The shoulder joint of a robot arm plugs into the neighbouring housing through this part, so that the joint can be taken off whole. Datum is the face that meets the joint's bearing ring. On that side are a 116 mm land, a 70 mm pilot that wires and a hose also pass through, eight M8 screws on a 96 mm circle from 22.5° that reach 17 mm deep, and a 6 mm dowel at 48 mm radius and 0°. Outside the land the joint turns past and needs 1 mm of clearance. A silicone ring 2.7 mm wide grips a 174 mm seat, which runs from 1 to 3 mm behind the face. The housing's socket begins 3 mm behind the face and is 164 mm in bore and 19 mm deep. Twelve evenly spaced M6 × 16 countersunk screws, the first at 15°, enter through its wall, 10.5 mm behind its mouth. Peak torque is 840 N·m. One goes into each of 200 robots a year.

This is a stiff disc between two bolt patterns, so it is turned from 6061, spigot side first. The spigot is 163.9 mm across for an easy fit in the 164 mm socket, with a 1 mm chamfer to start it. Behind the 174 mm ring seat a shoulder stops it against the housing's mouth.

The web is 18 mm thick, which gives the M8 screws their full 17 mm of thread. Torque leaves through the twelve radial M6 screws: 840 / (12 × 0.082) = 850 N each, in shear. They engage nearly 10 mm of thread, and the solid web behind the spigot has room for holes that deep. A shallow 128 mm recess lightens the back.

The radial threads set the arm's angle against the dowel, so all holes are made in one jig that clocks one to the other. The aluminium stays bare.

CAD program (build123d, mm):

```python
"""Output hub large. Stays on its joint's output, and plugs into the neighbouring housing's socket"""

import math
from types import SimpleNamespace as Sizes
from build123d import *

PITCH = {2.5: 0.45, 3: 0.5, 4: 0.7, 5: 0.8, 6: 1, 8: 1.25, 10: 1.5, 12: 1.75, 20: 2.5}
SLIP = 0.04  # play of a pilot or a bonded seat, taken off the shaft
WIDE_SLIP, WIDE = 0.1, 100  # play of a pilot that is wider than this
LEAD = 0.5  # lead-in chamfer
BIG_BOARD = Sizes(name="large", d=124, hole=30, notch_x=36, notch_y=36, pcd=108, screw=4, standoff=30,
                  pegs={"J1": [(-12.5, -44), (8.5, -44)], "J2": [(29, -11.2), (29, -32.2)], "J3": [(25.5, 29.4), (25.5, 18)], "J6": [(-22, -36)]})
SMALL_BOARD = Sizes(name="small", d=78, hole=18, notch_x=20, notch_y=23, pcd=67, screw=3, standoff=25, pegs={"J1": [(0, -27)], "J2": [(16, -16.5)], "J3": [(15.5, 15.5)]})
BIG_CORE = Sizes(name="large", tube=25, tube_wall=2, bore=27, hub=33, flat=15.5, seat=35, rotor_seat=40, bearing="6907", bearing_d=55, bearing_w=10, split=42,
                 sleeve=40, seal_d=47, cover_d=78, cover_t=5.5, cover_pcd=66, cover_long=12, brake_d=84, brake_h=16, brake_pcd=74, screw=4, ring_d=56, bus=7.5, board=BIG_BOARD,
                 spring_h=2, spring_t=0.5, steady="6705", steady_d=32, v_ring=(33, 6))
SMALL_CORE = Sizes(name="small", tube=15, tube_wall=1, bore=16, hub=19, flat=9, seat=20, rotor_seat=23, bearing="6804", bearing_d=32, bearing_w=7, split=23.8,
                   sleeve=22, seal_d=28, cover_d=49, cover_t=5, cover_pcd=40, cover_long=8, brake_d=50, brake_h=12, brake_pcd=43, screw=3, ring_d=32, bus=3, board=SMALL_BOARD,
                   spring_h=1.5, spring_t=0.3, steady="6702", steady_d=21, v_ring=(21, 4.5))
LARGE = Sizes(name="large", core=BIG_CORE, d=180, wall=6, axis=112, seam=50, top=98, cap_r=12, ratio=160,
              cross_bore=70, cross_split=122, cross_d=165, cross_w=22, ledge=10, foot=8, case_pcd=154, case_screw=6, case_long=35, case_n=12,
              out_d=116, out_t=14, out_pcd=96, out_screw=8, out_long=45, out_n=8, dowel=6, dowel_long=40,
              cup_d=102, cup_long=42, boss_d=64, boss_t=7, boss_bore=32, cup_pcd=50, cup_screw=10, cup_screw_long=20, cup_n=8,
              spline_d=135, spline_w=15, spline_pcd=120, spline_screw=8, spline_long=25, spline_n=12,
              carrier_d=142, web=19, stator_d=120, stator_h=36, rotor_d=72, shield_t=12, shield_pcd=131, shield_long=20)
MEDIUM = Sizes(name="medium", core=BIG_CORE, d=150, wall=6, axis=100, seam=45, top=90, cap_r=12, ratio=120,
               cross_bore=55, cross_split=100, cross_d=135, cross_w=18, ledge=8, foot=6, case_pcd=126, case_screw=5, case_long=25, case_n=12,
               out_d=94, out_t=12, out_pcd=78, out_screw=6, out_long=35, out_n=8, dowel=5, dowel_long=32,
               cup_d=82, cup_long=34, boss_d=52, boss_t=6, boss_bore=29, cup_pcd=40, cup_screw=8, cup_screw_long=16, cup_n=8,
               spline_d=110, spline_w=12, spline_pcd=98, spline_screw=6, spline_long=20, spline_n=12,
               carrier_d=116, web=17, stator_d=100, stator_h=30, rotor_d=60, shield_t=12, shield_pcd=108, shield_long=20)
SMALL = Sizes(name="small", core=SMALL_CORE, d=96, wall=4, axis=68, seam=34, top=70, cap_r=6, ratio=100,
              cross_bore=35, cross_split=62, cross_d=86, cross_w=12, ledge=4, foot=4, case_pcd=80, case_screw=3, case_long=16, case_n=8,
              out_d=58, out_t=7, out_pcd=47, out_screw=4, out_long=22, out_n=8, dowel=3, dowel_long=20,
              cup_d=51, cup_long=24, boss_d=32, boss_t=4, boss_bore=17, cup_pcd=24, cup_screw=5, cup_screw_long=10, cup_n=8,
              spline_d=70, spline_w=7, spline_pcd=62, spline_screw=3, spline_long=12, spline_n=12,
              carrier_d=74, web=13, stator_d=60, stator_h=20, rotor_d=36, shield_t=8, shield_pcd=67, shield_long=14)
for j in (LARGE, MEDIUM, SMALL):
    j.carrier_z = j.cross_w + j.ledge
    j.cup_z = j.cross_w + j.out_t
    j.web_z = j.cup_z + j.cup_long
    j.spline_z = j.web_z - j.spline_w
    j.front_z = j.web_z + j.core.cover_t
    j.shoulder_z = j.front_z + j.core.bearing_w
    j.stator_z = j.web_z + j.web
    j.shield_z = j.stator_z + j.stator_h + 3
    j.rear_z = j.shield_z - 2
    j.brake_z = j.shield_z + j.shield_t
    j.encoder_z = j.brake_z + j.core.brake_h
    j.tube_z, j.tube_top = j.cross_w - 1.5, j.encoder_z + 12
    j.board_z = j.brake_z + j.core.board.standoff
    j.post_z = j.board_z + 1.6
    j.clip_pcd = (j.carrier_d + j.d) / 2 - j.wall - 1
BOLT_START = 22.5
SEAM_GAP = 3
SEAM_WALL = 3
BAND_T = 1.5
BAND_LIP = 3
BASE_SOCKET = Sizes(name="base", d=180, end=111, room=160, bore=164, deep=18, band=15, screw=6, long=16, screws=12, web=18)
ADD = Mode.ADD
CUT = Mode.SUBTRACT
TOP = Plane.XY
MIDDLE_POINT = [(0, 0)]


def sketch(points, plane=TOP):
    """A closed outline through (x, y) or (x, y, corner radius)."""
    with BuildSketch(plane) as outline:
        Polygon(*[p[:2] for p in points], align=None)
        for p in points:
            if len(p) > 2 and p[2]:
                fillet(outline.vertices().sort_by_distance((p[0], p[1], 0))[0], p[2])
    return outline.sketch


def spin(points, plane=TOP, mode=ADD):
    """Revolves (radius, height) about the plane's normal."""
    revolve(sketch(points, Plane(plane.origin, plane.x_dir, -plane.y_dir)), Axis(plane.origin, plane.z_dir), mode=mode)


def disc(d, z0, z1, at=MIDDLE_POINT, plane=TOP, mode=ADD):
    with BuildSketch(plane.offset(min(z0, z1))) as circles:
        with Locations(*at):
            Circle(d / 2)
    extrude(circles.sketch, amount=abs(z1 - z0), dir=plane.z_dir, mode=mode)


def bore(d, z0, z1, at=MIDDLE_POINT, plane=TOP):
    disc(d, z0, z1, at, plane, CUT)


def tapped(d, mouth, end, at=MIDDLE_POINT, plane=TOP):
    """Blind tapped holes, drilled two pitches deeper than the thread."""
    bore(d, mouth, end, at, plane)
    bore(d - PITCH[d], mouth, end + math.copysign(2 * PITCH[d], end - mouth), at, plane)


def circle(n, pcd, start=0):
    return [(pcd / 2 * math.cos(math.radians(start + 360 * k / n)), pcd / 2 * math.sin(math.radians(start + 360 * k / n))) for k in range(n)]


def slip(d):
    return WIDE_SLIP if d > WIDE else SLIP


def radial(turn, z, plane=TOP):
    """The plane whose normal points away from the axis at that angle and height."""
    return Plane(plane.location * Pos(0, 0, z) * Rot(0, 0, turn) * Rot(0, 90, 0))


def bolt_face(j, plane, wall, gap=SEAM_GAP):
    """Machines the face that a joint's output is screwed to: a land for the bearing's inner ring, a seat for the seam ring, pilot, threads and dowel."""
    seat, far = j.d / 2 - SEAM_WALL, j.d / 2 + 2
    spin([(j.out_d / 2, 1), (j.out_d / 2, -1), (seat, -1), (seat, -gap), (far, -gap), (far, 1)], plane, CUT)
    spin([(0, 0), (j.cross_bore / 2 + LEAD, 0), (j.cross_bore / 2, -LEAD), (j.cross_bore / 2, -wall - 1), (0, -wall - 1)], plane, CUT)
    bore(j.out_screw, -wall - 1, 0, circle(j.out_n, j.out_pcd, BOLT_START), plane)
    bore(j.dowel, -wall - 1, 0, [(j.out_pcd / 2, 0)], plane)


def screw_line(s):
    """How far a socket's radial screws lie behind its mouth."""
    return BAND_LIP + s.band / 2


def screw_seat(s):
    return s.d / 2 - BAND_T - 0.3


def screw_planes(s, mouth=TOP):
    return [radial(360 * (k + 0.5) / s.screws, -screw_line(s), mouth) for k in range(s.screws)]


def hub_thread(s):
    """The radii at which a hub's radial threads start and end."""
    return (s.bore - slip(s.bore)) / 2, screw_seat(s) - s.long - 2 * PITCH[s.screw]


j = LARGE
s = BASE_SOCKET

(spigot, thread), rim, low, hollow = hub_thread(s), j.d / 2 - SEAM_WALL, -SEAM_GAP - s.deep, s.bore / 2 - 3 * s.screw
with BuildPart() as hub:
    spin([(0, 0), (rim, 0), (rim, -SEAM_GAP), (spigot, -SEAM_GAP), (spigot, low + 1), (spigot - 1, low), (hollow, low), (hollow, -s.web), (0, -s.web)])
    bolt_face(j, TOP, s.web)
    for plane in screw_planes(s, TOP.offset(-SEAM_GAP)):
        tapped(s.screw, spigot, thread, plane=plane)

result = hub.part
```
